The jaw gap of these locking pliers is set by a hand-turned screw in the end of the handle. It pushes on the ball end of a toggle link. Depths are measured inward from the handle's end face.

- The handle has an M8 × 1.25 thread over its last 11 mm and a 10.5 mm bore beyond.
- The link's ball has a radius of 5.2 mm and lies on the screw's axis. Its centre must be set anywhere from 18.8 to 46.3 mm deep.
- All 11 mm of thread should stay engaged at every setting.
- Worst push from the ball: 11.3 kN along the axis. The handle's back takes the side thrust.
- It is turned with oily fingers while unloaded, and must keep its setting.
- It goes in from outside as the last piece of the tool.
- Damp toolboxes; 50,000 a year.

The push is pure compression, highest in the 6.2 mm tip: 11,300 N on 30.2 mm² is 374 MPa. Boron steel 23MnB4 hardened to 42 HRC carries that easily, and it cold heads well. Knob and cup are headed from wire; thread and knurl are rolled.

From the knob to the cup's floor is 47.4 mm. With the ball at its deepest, the knob still stands 6.3 mm off the handle. At the shallowest setting the thread reaches 11.6 mm inside the end face, so all 11 mm stay engaged.

The cup has a radius of 5.5 mm against the ball's 5.2, which spreads the contact while the link tilts. A plain 6.2 mm tip passes through the nut thread and leads the screw in.

The knob is 13.5 mm across and 8.8 mm long for the fingers. The shank is 7.05 mm before rolling, to leave room for nickel on both threads. The thread's lead angle is about 3°, so the ball's push can't turn the screw.

CAD program (CadQuery, mm):

```python
"""Adjusting screw.

Origin on the axis, at the knob's inner face; z points out of the handle. The brief's depths run inward from the
handle's end face instead.
"""

from math import sqrt
import cadquery as cq

THREAD = 8
ROLL_D, RUN_OUT = 7.05, 1.5                     # the shank before its thread is rolled: 0.14 under the nut, for the nickel on both
SHANK, TIP_D, PILOT, POINT = 47.4, 6.2, 1, 1    # from the knob to the cup's floor, and the plain tip
CUP_D, CUP_R = 5.6, 5.5                         # takes the link's ball end
KNOB_D, KNOB, KNOB_EDGE = 13.5, 8.8, 0.7
CUP_DEPTH = CUP_R - sqrt(CUP_R ** 2 - (CUP_D / 2) ** 2)

# The thread and the knob's diamond knurl are rolled, but drawn as plain diameters
tip, knob, rim = TIP_D / 2, KNOB_D / 2, -SHANK - CUP_DEPTH
screw = (
    cq.Workplane("XZ")
    .polyline([(0, rim), (tip, rim), (tip, PILOT - SHANK), (THREAD / 2, PILOT + POINT - SHANK), (THREAD / 2, -RUN_OUT),
               (ROLL_D / 2, -RUN_OUT), (ROLL_D / 2, 0), (knob - KNOB_EDGE, 0), (knob, KNOB_EDGE),
               (knob, KNOB - KNOB_EDGE), (knob - KNOB_EDGE, KNOB), (0, KNOB)])
    .close()
    .revolve(360, (0, 0), (0, 1))
)
cup = cq.Workplane("XY", origin=(0, 0, -SHANK - CUP_R)).sphere(CUP_R)

result = screw.cut(cup)
```
